In the automatic hitch of a tow tractor an actuator stands beside the coupling pin. The yoke ties the two together, so that the pin rises with the rod.

From the pin's axis and top face:

- The pin is 28 mm across, with an M10 thread in its top.
- The rod's axis is 95 mm to the side. Its tip, 16 mm across and 15 mm high, starts level with the pin's top. A 6 mm quick-release pin goes across it at half its height, square to the line from pin to rod, so that the hitch can be lifted by hand.
- The rod pushes or pulls with 750 N.
- An inductive sensor, 12 mm across, looks up from 2.5 mm below, 40 mm toward the rod, and must see steel.
- Room inside the hood: 35 mm beyond the pin, 64 beyond the rod, 47 to either side, and 30 above with the pin raised, for yoke and screw head.
- 200 a year.

750 N at 95 mm bend the yoke with 71 N m, and most at the pin's screw. There a bar 35 mm wide, less its 11 mm hole, and 15 mm thick, with its edges chamfered by 1 mm, sees 80 MPa. S355 plate takes that with ease.

The 15 mm match the rod's tip, and with a 10 mm screw head they just fit under the hood. They also leave 4.5 mm of steel above and below the cross hole for the release pin, which is drilled at mid-height.

The outline is two half rounds joined by straight sides, 136 mm long, laser-cut in one pass. It has no corners to hurt a hand, because with the release pin drawn the yoke becomes the handle that lifts the coupling pin. The laser leaves its upper and lower edges sharp, and they could cut that hand, so both get a 1 mm chamfer all round. Its flat underside passes over the sensor and covers it fully, so no separate target is needed.

The part in CadQuery (millimetres):

```python
"""Yoke. With the release pin drawn, it comes off the actuator's rod, and is the handle that lifts the hitch pin."""

import cadquery as cq

CLEAR = {3: 3.4, 4: 4.5, 5: 5.5, 6: 6.6, 8: 9, 10: 11, 12: 13.5, 16: 17.5, 22: 22.4}
ACTUATOR_X = 95
YOKE_T = 15
YOKE_W = 35
ROD_TIP_D = 16
RELEASE_PIN_D = 6

yoke = (
    cq.Workplane("XY")
    .pushPoints([((ACTUATOR_X + 6) / 2, 0)])
    .slot2D(ACTUATOR_X + 6 + YOKE_W, YOKE_W)
    .extrude(YOKE_T)
    .faces("|Z")
    .edges()
    .chamfer(1)  # spares the hand that lifts it
    .faces(">Z")
    .workplane(origin=(0, 0, 0))
    .pushPoints([(0, 0)])
    .hole(CLEAR[10])
    .pushPoints([(ACTUATOR_X, 0)])
    .hole(ROD_TIP_D + 0.3)
)

release_pin_bore = (
    cq.Workplane("XZ", origin=(ACTUATOR_X, 0, YOKE_T / 2))
    .circle((RELEASE_PIN_D + 0.1) / 2)
    .extrude(YOKE_W, both=True)
)

result = yoke.cut(release_pin_bore)
```
